A servo press needs a plate, 300 a year, that carries up to 36 kN from load cell to body tube in oil mist and holds the motor and the gears' front bearings. From the screw's axis, x right and y up as seen from the front, its front meets a 114 mm tube (eight M6 on 104, from 19.5° clockwise of the top), a load cell's 90 mm foot, sunk 7 (six M6 on 72, from 12°), and a motor at y 147 (70×3 spigot, four M6 on 90 at 45°, 35 mm pinion fitted). Behind it come a 114×246 gear cover, bottom edge at y −58 (M6 at (±45, −46) and (±45, 176), 6 mm dowels at (−34, −51) and (34, 181)), 28×8 bearings at (0, 62.25) and (25.93, 123.49), and a 23×35×7 seal on the screw's neck; with the ram down, grease must drain.

Thrust and gear centres meet in this plate. At the peak, each tube screw carries 36 / 8 = 4.5 kN. I mill the plate from C45, 26 mm thick, because it bends a third as much as aluminium of that thickness.

The shaft holes, bearing seats, seal seat and dowel holes are bored in one set-up, so that gears, cover and seal line up. They then give the zero for the front recesses. The bearing seats are 8.2 deep, which leaves 0.2 of end play, and a 24 mm relief keeps their floors off the inner rings.

Between the cell's recess, 7 deep, and the seal's seat, 8 deep, 11 mm of steel remains. The motor's hole is 36 mm, so the 35 mm pinion passes and motor and pinion come off together. The heads of the tube and cell screws are sunk 7 into the back, out of the gears' way.

With the ram down, the back is the floor. A 10 mm hole there leads to an M10×1 drain in the edge at y −58.

The model, in CadQuery:

```python
"""Case base."""

from math import acos, cos, radians, sin
import cadquery as cq

EDGE = 0.5
LEAD_IN = 1
TIGHT = 0.012
END_FLOAT = 0.2
PITCH = {2: 0.4, 2.5: 0.45, 3: 0.5, 4: 0.7, 5: 0.8, 6: 1, 8: 1.25}
CLEAR = {2: 2.4, 2.5: 2.9, 3: 3.4, 4: 4.5, 5: 5.5, 6: 6.6, 8: 9}
COUNTERBORE = {3: 6, 5: 9, 6: 11, 8: 14}
SINK = 7  # depth of the M6 counterbores
DOWEL_D = 6
DOWEL_HOLE_L = 9
TUBE_BORE = 90
TUBE_CIRCLE = 104
FLAT_ANGLE = -42
NOTCH_ANGLE = -FLAT_ANGLE
PORT_D = 17
CELL_X = -7
CELL_CIRCLE = 72
CASE_W = 114
CASE_TOP = 188
CASE_BOTTOM = 58
CASE_R = 12
BASE_T = 26
MOTOR_UP, MOTOR_RECESS, MOTOR_HOLE = 147, 6, 36
MOTOR_TAP = 10
BASE_TAP = 12
BASE_HOLE = 24
SEAL_D = 35
SEAL_W = 7
SEAL_SEAT_L = SEAL_W + LEAD_IN
COVER_SCREWS = [(side * (CASE_W / 2 - CASE_R), up) for side in (-1, 1) for up in (CASE_R - CASE_BOTTOM, CASE_TOP - CASE_R)]
COVER_DOWELS = [(-34, -51), (34, 181)]  # the cover has a hole for the lower and a slot for the upper
FITTING_M = 10
FITTING_PITCH = 1
FITTING_TAP = 9.5
FITTING_CORE = FITTING_M - FITTING_PITCH
SUMP_AT, SUMP_HOLE = (10, -38), (10, 13)  # in the base, which is the floor with the ram downward; a cross hole leads to the underside
DRAIN_PLUG_X, DRAIN_PLUG_SUNK, DRAIN_WAY_L = -15, 4.5, 14
# gears: module, teeth, shift, width
PINION, IDLER, WHEEL = (1, 33, 0, 14), (1, 37, 0, 16), (1, 96, 0, 14)  # 310 N across the motor's shaft at rated torque
COUNTER_PINION, SCREW_WHEEL = (1.5, 16, 0.3, 22), (1.5, 67, -0.3, 20)  # 1060 N on the teeth at 30 kN
B6001 = (12, 17.1, 28, 8)  # bore, inner, outside, width
ABUTMENT = 4
RING_RELIEF = 1
IDLER_CENTRES, WHEEL_CENTRES, COUNTER_UP = [a[0] * (a[1] + b[1]) / 2 for a, b in ((PINION, IDLER), (IDLER, WHEEL), (COUNTER_PINION, SCREW_WHEEL))]
IDLER_SWING = acos((IDLER_CENTRES ** 2 + (MOTOR_UP - COUNTER_UP) ** 2 - WHEEL_CENTRES ** 2) / (2 * IDLER_CENTRES * (MOTOR_UP - COUNTER_UP)))
COUNTER_AT = (0, COUNTER_UP)
MOTOR_AT = (0, MOTOR_UP)
IDLER_AT = (IDLER_CENTRES * sin(IDLER_SWING), MOTOR_UP - IDLER_CENTRES * cos(IDLER_SWING))
MOTOR_SPIGOT = (70, 3)
MOTOR_CIRCLE = 90


def polar(r, angle):
    """A point across the axis, at an angle from the top."""
    return (r * sin(radians(angle)), r * cos(radians(angle)))


def bolt_circle(d, count, start=0):
    return [polar(d / 2, start + 360 * k / count) for k in range(count)]


BASE_SCREWS = bolt_circle(TUBE_CIRCLE, 8, NOTCH_ANGLE + 22.5)
CELL_SCREWS = bolt_circle(CELL_CIRCLE, 6, NOTCH_ANGLE + 30)
MOTOR_SCREWS = bolt_circle(MOTOR_CIRCLE, 4, 45)
BASE_SEATS = [(IDLER_AT, B6001), (COUNTER_AT, B6001)]  # place and bearing


def front(points=((0, 0),)):
    """Mouths of holes in the face that looks along +Z."""
    return cq.Workplane("XY", origin=(0, 0, BASE_T)).pushPoints(points)


def behind(points=((0, 0),)):
    """Mouths of holes in the face that looks along -Z."""
    plane = cq.Plane(origin=(0, 0, 0), xDir=(1, 0, 0), normal=(0, 0, -1))
    return cq.Workplane(plane).pushPoints([(x, -y) for x, y in points])  # the plane's y points down


def cone(mouths, d1, d2, height, depth=0.0):
    """Cones that start at a depth below the mouths."""
    tool = cq.Solid.makeCone(d1 / 2, d2 / 2, height, cq.Vector(0, 0, -depth), cq.Vector(0, 0, -1))
    return mouths.eachpoint(lambda at: tool.moved(at), True)


def bore(mouths, d, depth, lead_in=0.0):
    """Flat-bottomed or through holes."""
    holes = mouths.circle(d / 2).extrude(-depth)
    if lead_in:
        holes = holes.union(cone(mouths, d + 2 * lead_in, d, lead_in))
    return holes


def drill(mouths, d, depth):
    """Blind holes that end in the drill's point."""
    return bore(mouths, d, depth).union(cone(mouths, d, 0, 0.3 * d, depth))


def core_drill(m):
    return round(m - PITCH[m] + 0.01, 1)


def tap(mouths, m, depth):
    """Blind threads, drilled three pitches deeper."""
    return drill(mouths, core_drill(m), depth + 3 * PITCH[m]).union(bore(mouths, m, depth))


def fitting_port(mouths, depth):
    """A fine thread at the mouth of a drilled way."""
    return drill(mouths, FITTING_CORE, depth).union(bore(mouths, FITTING_M, FITTING_TAP))


def ream(mouths, d, depth):
    """Blind dowel holes, drilled a little deeper than they are reamed."""
    return drill(mouths, round(d) - 0.2, depth + 1).union(bore(mouths, d, depth))


def counterbore(mouths, m, sink, depth):
    return bore(mouths, CLEAR[m], depth).union(bore(mouths, COUNTERBORE[m], sink))


def bearing_seat(mouths, size, play=0.0):
    """A blind seat whose floor touches only the outer ring."""
    outside, width = size[2:]
    seat = bore(mouths, outside, width + play, EDGE)
    return seat.union(bore(mouths, outside - ABUTMENT, width + RING_RELIEF))


def drain_seat(up=0.0):
    """The floor of the drain plug's recess, in the base's underside."""
    return cq.Workplane("XZ", origin=(SUMP_AT[0], DRAIN_PLUG_SUNK - CASE_BOTTOM - up, BASE_T + DRAIN_PLUG_X))


base = (
    cq.Workplane("XY", origin=(0, (CASE_TOP - CASE_BOTTOM) / 2, 0))
    .rect(CASE_W, CASE_TOP + CASE_BOTTOM)
    .extrude(BASE_T)
    .edges("|Z")
    .fillet(CASE_R)
    .faces("|Z")
    .edges()
    .chamfer(EDGE)
)
base = (
    base.cut(bore(front(), TUBE_BORE, -CELL_X, EDGE))
    .cut(bore(front(), BASE_HOLE, BASE_T))
    .cut(bore(behind(), SEAL_D, SEAL_SEAT_L, LEAD_IN))
    .cut(bore(front([MOTOR_AT]), MOTOR_SPIGOT[0], MOTOR_RECESS, EDGE))
    .cut(bore(front([MOTOR_AT]), MOTOR_HOLE, BASE_T))
    .cut(tap(front([(x, y + MOTOR_UP) for x, y in MOTOR_SCREWS]), 6, MOTOR_TAP))
)
for at, size in BASE_SEATS:
    base = base.cut(bearing_seat(behind([at]), size, END_FLOAT))
base = (
    base.cut(counterbore(behind(BASE_SCREWS + CELL_SCREWS), 6, SINK, BASE_T))
    .cut(tap(behind(COVER_SCREWS), 6, BASE_TAP))
    .cut(ream(behind(COVER_DOWELS), DOWEL_D - TIGHT, DOWEL_HOLE_L))
    .cut(drill(behind([SUMP_AT]), *SUMP_HOLE))
    .cut(bore(drain_seat(DRAIN_PLUG_SUNK), PORT_D, DRAIN_PLUG_SUNK, EDGE))
    .cut(fitting_port(drain_seat(), DRAIN_WAY_L))
)

result = base
```
